Design the landing skid for one side of a 46 kg spray drone; 1,000 are needed a year. Two clamps under the frame hold it, centred 147 mm ahead of and behind the middle and 392 mm above the centreline of the part that stands on the ground, measured in the skid's own plane, which leans outward by 15.7°. Each clamp is 32 mm long, has a 25.3 mm bore that is bonded to the skid with epoxy, and an M5 bolt square to that plane. Rubber plugs close the skid's ends. The skid must stand on the ground from at least 200 mm ahead of the middle to 250 mm behind it, and stay within 450 mm of the middle both ways. In a nose-first landing at 2 g it takes 455 N at the front of its runner. It works in wet crops and spray.

One bent tube can be runner, both legs and both clamp lengths, with no joint near the ground. I choose 25 × 1.5 mm 6061-T6. It is bent over a mandrel in the softer T4 state, solution-treated but not yet aged in the oven, then aged to T6, because it would be less ready to bend at full strength. Every bend has the same 50 mm radius, twice the diameter, so one tool makes them all.

The runner is straight from 227 mm ahead to 290 mm behind. Both its ends sweep up before the legs turn back to the clamps, so it slides over rough ground. The foremost bend lies about 128 mm ahead of the front contact: 455 N × 128 mm / 614 mm³ = 95 MPa, against a yield of about 240.

The top is left open between the clamps, where a tube would only add mass. The two 5.3 mm bolt holes run square to the skid's plane, at the neutral axis for bending in that plane. Powder coat protects the outside, but the last 43 mm at each end is masked, so that the clamps slide on and their epoxy grips bare metal. The epoxy is also spread over the 11 mm that stands out of each clamp.

CAD program (CadQuery, mm):

```python
"""Skid."""

import math
import cadquery as cq

SIDES = (1, -1)
CORNER_X, CORNER_Y = 155, 197  # where the beams' centre lines meet
TONGUE_RIBS = (41, 59)
SKID_D, SKID_WALL, SKID_R, SKID_X, SKID_TOP = 25, 1.5, 50, 261, 390
SKID_PATH = [(-120, SKID_TOP), (-227, SKID_TOP), (-366, 142), (-250, SKID_D / 2), (303, SKID_D / 2), (400, 64), (216, SKID_TOP), (120, SKID_TOP)]
SKID_LEAN = math.degrees(math.atan2(SKID_X - CORNER_X, SKID_TOP - SKID_D / 2))
SKID_HOLE = 5.3
CLAMP_Y = CORNER_Y - sum(TONGUE_RIBS) / 2


def skid_corners():
    """The centre line in the skid's own plane x = 0, with the runner on z = 0."""
    return [(0, y, (z - SKID_D / 2) / math.cos(math.radians(SKID_LEAN))) for y, z in SKID_PATH]


SKID_PINS = [(s * CLAMP_Y, skid_corners()[0][2]) for s in SIDES]


def make_skid():
    corners = skid_corners()
    path = cq.Wire.makePolygon([cq.Vector(*c) for c in corners]).fillet(SKID_R)
    tube = (
        cq.Workplane("XZ", origin=corners[0])
        .circle(SKID_D / 2)
        .circle(SKID_D / 2 - SKID_WALL)
        .sweep(path)
    )
    holes = cq.Workplane("YZ").pushPoints(SKID_PINS).circle(SKID_HOLE / 2).extrude(SKID_D, both=True)
    return tube.cut(holes)


result = make_skid()
```
